- Main housing of a drone's tilting camera. It carries the optics and is turned by a motor.
- Datum: the middle of the tilt axis (y); the lens looks along -x.
- Tilt motor: 28 mm across, its turning face at y = -19.5, three M2 screws on a 13 mm circle, leads through its centre.
- Zoom block: 26 x 30 mm, 42 mm long, its rear face at x = 11.5 with M2 threads at y = ±8, z = ±10.
- Window: 29 mm across, on a flat face at x = -34 that also takes four M2 screws on a 31 mm square.
- A separate cover closes the side at y = 21, with screws at x = ±24.5, z = ±33.5.
- Also inside: a controller, 22 x 30 x 5.5 mm, and a balance weight, 8 x 6 x 40 mm, centred at (27.8, 15.5, -4).
- Room: 48 mm around the axis, y = ±33; but more than 40 mm from the axis only y = ±29.5, between the heads of the yoke's arms.
- Rain; as light as possible; 150 a year.

The zoom block, controller and weight go in through the side that the cover closes, so the shell is a deep tub, open at y = 21. Printing it in PA12 powder gives posts, shelf and pockets in one piece, and the open side lets the powder out.

The body is 66 x 84 mm in side view with 18 mm corners. Its farthest point turns at 46 mm, inside the 48 mm allowed, and its sides, at y = ±28, pass the yoke's heads by 1.5 mm. The skin is 1 mm, for weight.

The tilt motor sinks into a cup with a 29.5 mm bore and a 1.5 mm floor, which brings it close to the camera and keeps the whole narrow. The floor has a hole for the leads.

Four hollow posts reach in from the back wall to the zoom block, so its screws are driven from outside. When the lens looks down they stand upright, and left open they would hold water 20 mm deep, which would seep past the screw heads to the zoom block. So once the screws are in, each 4.4 mm bore is closed with 2 mm of sealant over the screw's head, which can be picked out for service. Rain can still stand 16 mm deep on the sealant, 1 g in all four posts, but it gets no further. Ribs join the posts, and a shelf on them carries the controller. The weight's pocket opens toward the cover, so the weight can still be changed.

The window's screws go into heat-set inserts, and the cover's into 1.8 mm pilot holes.

The model, in CadQuery:

```python
"""Camera shell."""

from math import cos, radians, sin
import cadquery as cq

M2_CLEAR = 2.3
TAPPING_PILOT = 1.8
WALL, SKIN = 1.2, 1  # sintered pieces, and the skins of the large covers
PLAY = 0.2  # between sintered pieces
CAMERA, CAMERA_R, CAMERA_EDGE_R, CAMERA_SEAM = (66, 56, 84), 18, 6, 21
CAMERA_SCREWS = (24.5, 33.5)
CHEEK_D, CHEEK_Y = 45, 31.5
GIMBAL_MOTOR_D = 28
GIMBAL_MOTOR_H = 20
GIMBAL_ROTOR_PCD = 13
TILT_FOOT_Y, GIMBAL_FLANGE = 39.5, 1.5
TILT_ROTOR_Y = TILT_FOOT_Y - GIMBAL_MOTOR_H
ZOOM_BACK = 11.5
ZOOM_SCREWS = (8, 10)
CONTROLLER_AT = (20, -3.5, 15)
WEIGHT, WEIGHT_AT = (8, 6, 40), (27.8, 15.5, -4)  # it brings the camera's centre of mass on to the tilt axis
NOSE_X = -34
BEZEL_D = 49
BEZEL_SCREWS = (15.5, 15.5)
WINDOW_D = 29


def block(x0, x1, y0, y1, z0, z1):
    """A box between its limits."""
    return cq.Workplane("XY", origin=(x0, y0, z0)).box(x1 - x0, y1 - y0, z1 - z0, centered=False)


def bars_x(x, places, d, length):
    """Round bars from x toward +X, at places (y, z)."""
    return cq.Workplane("YZ", origin=(x, 0, 0)).pushPoints(places).circle(d / 2).extrude(length)


def bars_y(y, places, d, length):
    """Round bars from y toward -Y, at places (x, z); a negative length goes toward +Y."""
    return cq.Workplane("XZ", origin=(0, y, 0)).pushPoints(places).circle(d / 2).extrude(length)


def corners(half):
    return [(sx * half[0], sy * half[1]) for sx in (1, -1) for sy in (1, -1)]


def polar(d, count, start=90):
    return [(d / 2 * cos(radians(start + 360 * k / count)), d / 2 * sin(radians(start + 360 * k / count))) for k in range(count)]


GIMBAL_ROTOR_HOLES = polar(GIMBAL_ROTOR_PCD, 3)


def camera_body(inset):
    length, width, height = (v - 2 * inset for v in CAMERA)
    body = (
        cq.Workplane("XY")
        .box(length, width, height)
        .edges("|Y").fillet(CAMERA_R - inset)
        .faces("<Y or >Y").edges().fillet(CAMERA_EDGE_R - inset)
        .union(cq.Workplane("XZ").circle(CHEEK_D / 2 - inset).extrude(CHEEK_Y - inset, both=True))
    )
    if not inset:
        body = body.edges("<Y or >Y").fillet(1.5)
    return body


half = CAMERA[0] / 2
camera_screws, bezel_screws, zoom_screws = corners(CAMERA_SCREWS), corners(BEZEL_SCREWS), corners(ZOOM_SCREWS)

room = (
    camera_body(SKIN)
    .cut(bars_y(CAMERA_SEAM, camera_screws, 7.6, 9))
    .cut(bars_x(NOSE_X, bezel_screws, 6.4, 5))
    .cut(bars_x(ZOOM_BACK, zoom_screws, 6.4, half))  # posts and ribs for the zoom block, and the controller's shelf on them
)
shelf = CONTROLLER_AT[2]
for s in (1, -1):
    room = room.cut(block(ZOOM_BACK + 5, half, s * ZOOM_SCREWS[0] - SKIN / 2, s * ZOOM_SCREWS[0] + SKIN / 2, -ZOOM_SCREWS[1], shelf))
room = room.cut(block(ZOOM_BACK + 2, half, -CAMERA[1], ZOOM_SCREWS[0] + 3, shelf - SKIN, shelf))
x, y, z = WEIGHT_AT  # the balance weight's pocket, open toward the cover
room = room.cut(
    block(x - WEIGHT[0] / 2 - PLAY - SKIN, half, y - WEIGHT[1] / 2 - SKIN, y + 1, z - WEIGHT[2] / 2 - PLAY - SKIN, z + 10)
).cut(bars_y(GIMBAL_FLANGE - TILT_ROTOR_Y, [(0, 0)], GIMBAL_MOTOR_D + 1.5 + 2 * WALL, CHEEK_Y))

shell = (
    camera_body(0)
    .union(bars_x(NOSE_X, [(0, 0)], BEZEL_D - 1, 2))
    .cut(room)
    .cut(block(-CAMERA[0], CAMERA[0], CAMERA_SEAM, CAMERA[1], -CAMERA[2], CAMERA[2]))
    .cut(bars_x(NOSE_X, [(0, 0)], WINDOW_D, 4))
    .cut(bars_x(NOSE_X, bezel_screws, 3, 4))  # heat-set inserts
    .cut(bars_y(-TILT_ROTOR_Y, [(0, 0)], GIMBAL_MOTOR_D + 1.5, CHEEK_Y))
    .cut(bars_y(-TILT_ROTOR_Y, [(0, 0)], 4.4, -GIMBAL_FLANGE))
    .cut(block(x - WEIGHT[0] / 2 - PLAY, half - SKIN, y - WEIGHT[1] / 2, CAMERA_SEAM, z - WEIGHT[2] / 2 - PLAY, z + WEIGHT[2] / 2))
    .cut(bars_y(-TILT_ROTOR_Y, GIMBAL_ROTOR_HOLES, M2_CLEAR, -3))
    .copyWorkplane(cq.Workplane("YZ", origin=(half, 0, 0)))
    .pushPoints(zoom_screws)  # 2 mm of sealant over each screw's head keeps rain out
    .cboreHole(M2_CLEAR, 4.4, half - ZOOM_BACK - GIMBAL_FLANGE, half - ZOOM_BACK)
    .cut(bars_y(CAMERA_SEAM, camera_screws, TAPPING_PILOT, 6))
)

result = shell
```
